The cap joins the magnet ring of a drone motor to its shaft, and the propeller sits on it. Datum: the ring's upper end face, heights in mm along the shaft.

- Ring: bore 31, outside 33.4; to be bonded and run true with the shaft.
- Fourteen magnets, each a 20° arc 1.3 thick, line the ring. Their upper ends lie at -3.5. The cap must set their pitch and height while the glue cures.
- Shaft: 5.03 across for the press fit, from 0 to 3.7. Its 6.6 mm collar ends at 0 and takes the propeller nut's pull.
- Propeller seat at 4.3, for a hub 14.3 across at its foot.
- Inside: a stator 28 across, its windings up to -1.7. They need cooling air.
- 0.32 N m and 25 N; 20,000 rpm loaded, 30,000 unloaded.
- 80,000 a year.

At 30,000 rpm the ring must run true with the shaft, so spigot and bore are turned in one chucking, in 7075-T6. The spigot is 30.96 across, which leaves 0.04 for glue in the ring's bore. Its own bore of 29 clears the stator by 0.5 all round.

The spigot's lower end carries fourteen teeth, 2 high. A magnet drops into each gap with 0.2° free on either side and butts against the gap's floor at -3.5, so no separate jig is needed for pitch or height.

The shaft's bore is 5, for a press of 0.03, and runs 4.3 through a 13 mm hub. The hub's underside rests on the collar and its top seats the propeller, so the nut clamps a solid column.

Three kidney windows between 5 mm spokes let air through to the windings. The torque puts 0.32 / 0.0155 = 21 N on the ring, 7 N a spoke. The crown slopes from hub to rim, thickest near the hub.

CAD program (CadQuery, mm):

```python
"""Bell cap. The propeller's seat. Its spigot centres the magnet ring; the gaps in the spigot's end set the magnets' pitch and height.
z = 0 is the underside of the motor's foot; the datum, the ring's upper end face, lies at z = CAP_Z = 18.5."""

import math
import cadquery as cq

BREAK = 0.3
GLUE_GAP = 0.04
STATOR_D = 28
STATOR_HIGH = 8
STATOR_Z = 7
AIR_GAP, MAGNET, MAGNET_ANGLE, POLES = 0.2, 1.3, 20, 14
BELL_D = 33.4  # leaves 1.2 of iron behind the magnets
RING_BORE = STATOR_D + 2 * (AIR_GAP + MAGNET)
CAP_Z = 18.5
RIM_Z = 20.3
CROWN_Z = 21.3
PROP_Z = 22.8
RIM_CHAMFER = 1.5
SPIGOT_Z, SPIGOT_BORE = STATOR_Z + STATOR_HIGH, 29
COMB, COMB_PLAY = 2, 0.2  # the spigot's teeth between the magnets: their height, and degrees free on each side of a magnet
HUB_D = 13
CAP_WINDOWS, CAP_WINDOW_RADII, CAP_WINDOW_R, SPOKE = 3, (7.2, 14.3), 2.4, 5
SHAFT_D = 5


def along(pivot, heading, u, v=0):
    """The point u from the pivot along a heading, in degrees from x, and v to its left."""
    c, s = math.cos(math.radians(heading)), math.sin(math.radians(heading))
    return pivot[0] + u * c - v * s, pivot[1] + u * s + v * c


def cap_window():
    """One of the kidney windows between the spokes, about the x axis."""
    inner, outer = CAP_WINDOW_RADII
    heading, side = 180 / CAP_WINDOWS, SPOKE / 2
    u_inner, u_outer = math.sqrt(inner**2 - side**2), math.sqrt(outer**2 - side**2)
    return (
        cq.Workplane("XY", origin=(0, 0, CAP_Z))
        .moveTo(*along((0, 0), heading, u_inner, -side))
        .lineTo(*along((0, 0), heading, u_outer, -side))
        .threePointArc((outer, 0), along((0, 0), -heading, u_outer, side))
        .lineTo(*along((0, 0), -heading, u_inner, side))
        .threePointArc((inner, 0), along((0, 0), heading, u_inner, -side))
        .close()
        .extrude(PROP_Z - CAP_Z)
        .edges("|Z")
        .fillet(CAP_WINDOW_R)
    )


def magnet_seat():
    """The gap between two teeth of the spigot, run out on both sides."""
    inner, outer = SPIGOT_BORE / 2 - 3, BELL_D / 2 + 2
    corners = [along((0, 0), angle, r) for angle, r in ((-COMB_PLAY, inner), (-COMB_PLAY, outer), (MAGNET_ANGLE + COMB_PLAY, outer), (MAGNET_ANGLE + COMB_PLAY, inner))]
    return cq.Workplane("XY", origin=(0, 0, end)).polyline(corners).close().extrude(COMB)


bore, r, spigot, end = SHAFT_D / 2, BELL_D / 2, (RING_BORE - GLUE_GAP) / 2, SPIGOT_Z - COMB
cap = (
    cq.Workplane("XZ")
    .polyline([(bore + BREAK, CAP_Z), (SPIGOT_BORE / 2, CAP_Z), (SPIGOT_BORE / 2, end),
               (spigot - BREAK, end), (spigot, end + BREAK), (spigot, CAP_Z), (r, CAP_Z), (r, RIM_Z - RIM_CHAMFER),
               (r - RIM_CHAMFER, RIM_Z), (HUB_D / 2, CROWN_Z), (HUB_D / 2, PROP_Z), (bore, PROP_Z), (bore, CAP_Z + BREAK)])
    .close()
    .revolve(360, (0, 0), (0, 1))
)

seat = magnet_seat()
for k in range(POLES):
    cap = cap.cut(seat.rotate((0, 0, 0), (0, 0, 1), k * 360 / POLES))

window = cap_window()
for k in range(CAP_WINDOWS):
    cap = cap.cut(window.rotate((0, 0, 0), (0, 0, 1), k * 360 / CAP_WINDOWS))

result = cap
```
